A prosthetic thumb swings on this short shaft. A worm wheel drives it through a friction cone that slips when the thumb is knocked. Distances run from the bearing's thrust face toward the thumb.

- Bearing: bronze bush, 4.5 mm bore, 3.5 mm long, behind the thrust face. A 2.7 x 6 x 0.5 mm washer and an M2.5 screw close its far end. End play 0.08 mm.
- Nut: M6 x 0.5, from 0.2 to 1.8 mm.
- Two disc springs, 6.2 mm bore, from 1.8 to 3.2 mm.
- A 0.5 mm washer up to 3.7 mm, which must not turn on the shaft. Its hole has two flats, 5.35 mm apart.
- Wheel: 4 mm wide, centred at 5.7 mm. Taper bore 7.6 mm at the middle, 10° a side, wider toward the thumb. It needs 0.3 mm to wear in.
- Thumb arm: 6.0 mm bore from 8.0 mm on, with a 1.5 mm cross pin at 9.8 mm.
- Springs 525 N; slip torque 1.4 N m.
- 40 a year.

Every surface here shares one axis, and the wheel's mesh depends on how true the cone runs to the journal. I turn journal, thread and cone in one chucking, from 303 stainless bar. Flats and cross hole follow on the mill.

The journal is 4.46 mm in diameter and 3.58 mm long. That is the bush's 3.5 mm plus the end play, so the end washer clamps on the shaft and not on the bush. Its M2.5 thread leaves about 1 mm of wall.

The 6 mm part carries the nut's thread, and flats 5.2 mm apart key the washer. The thread ends at 2.5 mm and the flats at 4.0 mm, where the cone begins. The washer ends at 3.7 mm, so it can follow the wheel by 0.3 mm as the cone wears.

The cone runs on to 8.0 mm, where it is 8.4 mm across and forms the shoulder against the thumb arm. The shank behind it is 6.02 mm, a press fit, 3.6 mm long. If the press fit lets go, the cross pin takes 1.4 N m / 6 mm = 233 N at each side.

CAD program (FreeCAD, mm):

```python
"""Spigot. Pressed and pinned in the thumb arm. Its shoulder and an end washer hold the thumb both ways at the bush; the pin that bears the arm's other end is free to slide lengthwise"""

import math
import FreeCAD as App
import Part
from FreeCAD import Vector

TIGHT = 0.02
PLAY = 0.04
LEAD_IN = 0.3
WHEEL_W = 4
SWING_X = -19.2  # the plane of the swing worm and its wheel
SWING_FLANGE_T = 0.5
JOURNAL_D = 4.5
SPIGOT_BUSH_L = 3
END_PLAY = 0.08
SPIGOT_D = 6
SPIGOT_FLATS = 5.2
SHANK_L = 3.6
CROSS_PIN_D = 1.5
CROSS_PIN_AT = 1.8
CONE_D, CONE_ANGLE, TAKE_UP = 7.6, 10, 0.3  # the clutch's cone at its middle, and the wheel's room to wear in
PLATFORM_FRONT = -13.5

COARSE = {1.6: 0.35, 2: 0.4, 2.5: 0.45, 3: 0.5, 5: 0.8}


def tapped(at, way, d, depth):
    """A blind thread, drilled three pitches deeper."""
    drill_d = d - COARSE[d]
    drill_depth = depth + 3 * COARSE[d]
    return [
        Part.makeCylinder(drill_d / 2, drill_depth, at, way),
        Part.makeCone(drill_d / 2, 0, 0.3 * drill_d, at + way * drill_depth, way),
        Part.makeCylinder(d / 2, depth, at, way),
    ]


def cone_r(z):
    """The radius of the clutch's cone, so far from the middle of the swing wheel."""
    return CONE_D / 2 + z * math.tan(math.radians(CONE_ANGLE))


FOOT = SWING_X - WHEEL_W / 2 - TAKE_UP
JOURNAL_END, SPIGOT_TAP = -SWING_FLANGE_T - SPIGOT_BUSH_L - END_PLAY, 5.3
CONE_MIDDLE, SPIGOT_SEAT = PLATFORM_FRONT - SWING_X, PLATFORM_FRONT - FOOT
CONE_START = CONE_MIDDLE - WHEEL_W / 2 + TAKE_UP
SPIGOT_END = SPIGOT_SEAT + SHANK_L
JOURNAL_R = (JOURNAL_D - PLAY) / 2
SHANK_R = (SPIGOT_D + TIGHT) / 2
SPIGOT = [(0, JOURNAL_END), (JOURNAL_R - LEAD_IN, JOURNAL_END), (JOURNAL_R, JOURNAL_END + LEAD_IN), (JOURNAL_R, 0), (SPIGOT_D / 2, 0), (SPIGOT_D / 2, CONE_START),
          *[(cone_r(z - CONE_MIDDLE), z) for z in (CONE_START, SPIGOT_SEAT)], (SHANK_R, SPIGOT_SEAT), (SHANK_R, SPIGOT_END - LEAD_IN), (SHANK_R - 0.15, SPIGOT_END), (0, SPIGOT_END)]

points = [Vector(0, r, z) for r, z in SPIGOT]
profile = Part.Face(Part.makePolygon(points + points[:1]))
part = profile.revolve(Vector(0, 0, 0), Vector(0, 0, 1), 360)

for y0, y1 in ((-SPIGOT_D, -SPIGOT_FLATS / 2), (SPIGOT_FLATS / 2, SPIGOT_D)):
    part = part.cut(Part.makeBox(2 * SPIGOT_D, y1 - y0, CONE_START, Vector(-SPIGOT_D, y0, 0)))

for tool in tapped(Vector(0, 0, JOURNAL_END), Vector(0, 0, 1), 2.5, SPIGOT_TAP):
    part = part.cut(tool)

part = part.cut(Part.makeCylinder(CROSS_PIN_D / 2, 2 * SPIGOT_D, Vector(0, SPIGOT_D, SPIGOT_SEAT + CROSS_PIN_AT), Vector(0, -1, 0)))

result = part.removeSplitter()
Part.show(result)
```
